Behind an air cylinder's piston, one piece has to do two jobs: clamp the piston to its rod, and plug the cover's air outlet near the end of travel to start the braking. The clamping face on the piston is z = 0.

- Rod end: M14 x 1.5, reaching to z = 21.
- The piston's bore is 14 mm, and its clamping face is flat to 48 mm across.
- Pull on the piston: 2,804 N at 10 bar, 4,206 N at proof pressure. The joint must not open.
- With the piston home, the lip of a floating seal stands at z = 4.4. It is made for a 25 mm plug and is 24.4 mm free.
- Braking should start 15 to 20 mm before the stop.
- The cover's blind bore narrows to about 27.6 mm and ends at z = 34.5.
- It must be tightened with an ordinary socket.
- Dry air; 10,000 a year.

One piece serves as nut and plug, so there is no separate fastener. It is turned from 6061-T6 bar, tapped and milled, then anodised so that the seal runs on a hard surface.

The plug is 25 mm across and 24 long. Its last 3 mm taper to 22.5, which leads it into the seal. The lip is closed when the taper reaches 24.4 mm, at about z = 21.7. That is 17 mm before the stop.

Beyond the plug is a hexagon 19 across flats and 7 long. Its corners are turned down to 21.5 mm, so it passes through the 24.4 mm lip without touching. The whole nut is 31 long and stays 3.5 mm off the bore's floor.

The rod's thread engages 21 mm, one and a half diameters, which suits aluminium. Tightened to 25 N m it clamps with about 25 / (0.2 x 0.014) = 8.9 kN, twice the pull at proof pressure.

The model, in build123d:

```python
"""Cushion nut. It clamps the piston to its rod, and its plug closes the cover's air outlet."""

from build123d import *

RING_D, RING_L, RING_NOSE_D, RING_TAPER, RING_CHAMFER = 25, 24, 22.5, 3, 0.5  # the plug, and the chamfer at the thread's mouth
HEX_AF, HEX_D, HEX_L = 19, 21.5, 7  # on the cushion nut, tightened to 25 N m; it passes clear through the seal
STUB_D = 14


def revolved(*outline):
    """A solid about z from its outline, given as (diameter, z)."""
    with BuildPart() as solid:
        with BuildSketch(Plane.XZ):
            Polygon(*[(d / 2, z) for d, z in outline], align=None)
        revolve(axis=Axis.Z)
    return solid.part


RING = [(RING_NOSE_D, RING_L), (RING_D, RING_L - RING_TAPER), (RING_D, 0)]
NUT_L = RING_L + HEX_L
NUT_NOSE = [(HEX_AF, NUT_L), (HEX_D, NUT_L - (HEX_D - HEX_AF) / 2), (HEX_D, RING_L)]

with BuildPart() as nut:
    add(revolved(*NUT_NOSE, *RING, (STUB_D + 2 * RING_CHAMFER, 0), (STUB_D, RING_CHAMFER), (STUB_D, NUT_L)))
    with BuildSketch(Plane.XY.offset(RING_L)):
        Circle(RING_D / 2)
        RegularPolygon(HEX_AF / 2, 6, major_radius=False, mode=Mode.SUBTRACT)
    extrude(amount=HEX_L, mode=Mode.SUBTRACT)

result = nut.part
```
